This is the piston of a 12 tonne hand-pumped jack, 4,000 a year. Heights count from the cylinder's floor with the piston home.
- Steel cylinder, honed to 50 mm. Oil enters through the floor within 17 mm of the axis, at up to 640 bar.
- The steel ram above is 34.9 mm in diameter. Its end face lies at 25 mm and has a reamed 16 mm hole, 18 mm deep. Chamfers, 1 mm outside and 0.5 mm at the hole, leave the face flat from 17 to 32.9 mm in diameter. The two must stay together.
- Seal: U-cup 40 × 50 × 7 mm, its lip 1 mm above its lower end, backed by a 2 mm ring.
- A 1 mm spill hole in the cylinder wall, centred at 130 mm, must open to the oil after 125 mm of travel.

The piston slides in a steel bore, so I choose ductile iron, which runs there without galling, and turn it from continuous-cast bar.

The spill hole fixes the seal. Its lower edge is at 129.5 mm, so the lip has to be at 4.5 mm when home. A groove from 3 to 12.5 mm, 40 mm at its floor, does that with seal and ring pressed against its top. Below it a 45 mm lip keeps the seal on, small enough to stretch the seal over.

Above the groove 12.5 mm of land at 49.9 mm guides the piston. A 16.04 mm pilot, 16 mm long, presses into the ram. The thrust goes through the shoulder round it: 126 kN / 623 mm² = 202 MPa.

A dish 40 mm wide and 1 mm deep underneath lets oil spread when the piston sits on the floor.

The part in OpenSCAD (millimetres):

```openscad
// Piston. Its iron land runs in the steel bore without galling.

$fn = 96;

LEAD_IN = 1;
BORE = 50;
PISTON_H = 25;
PISTON_LIP = 3;
PISTON_LIP_D = 45;
DISH_D = 40;
DISH = 1;
CUP_BORE = 40;
CUP_GROOVE = 9.5;
PLAY = 0.1;
PILOT_D = 16;
PILOT_L = 16;
PILOT_FIT = 0.04;

module piston() {
    land_r = (BORE - PLAY) / 2;
    pilot_r = (PILOT_D + PILOT_FIT) / 2;
    groove_top = PISTON_LIP + CUP_GROOVE;
    top = PISTON_H + PILOT_L;
    c = LEAD_IN / 2;

    rotate_extrude()
        polygon([
            // lets the oil under it when it is home
            [0, DISH],
            [DISH_D / 2, DISH],
            [DISH_D / 2, 0],
            // lip and cup groove
            [PISTON_LIP_D / 2, 0],
            [PISTON_LIP_D / 2, PISTON_LIP],
            [CUP_BORE / 2, PISTON_LIP],
            [CUP_BORE / 2, groove_top],
            // land
            [land_r, groove_top],
            [land_r, PISTON_H - c],
            [land_r - c, PISTON_H],
            // pilot
            [pilot_r, PISTON_H],
            [pilot_r, top - c],
            [pilot_r - c, top],
            [0, top]
        ]);
}

piston();
```
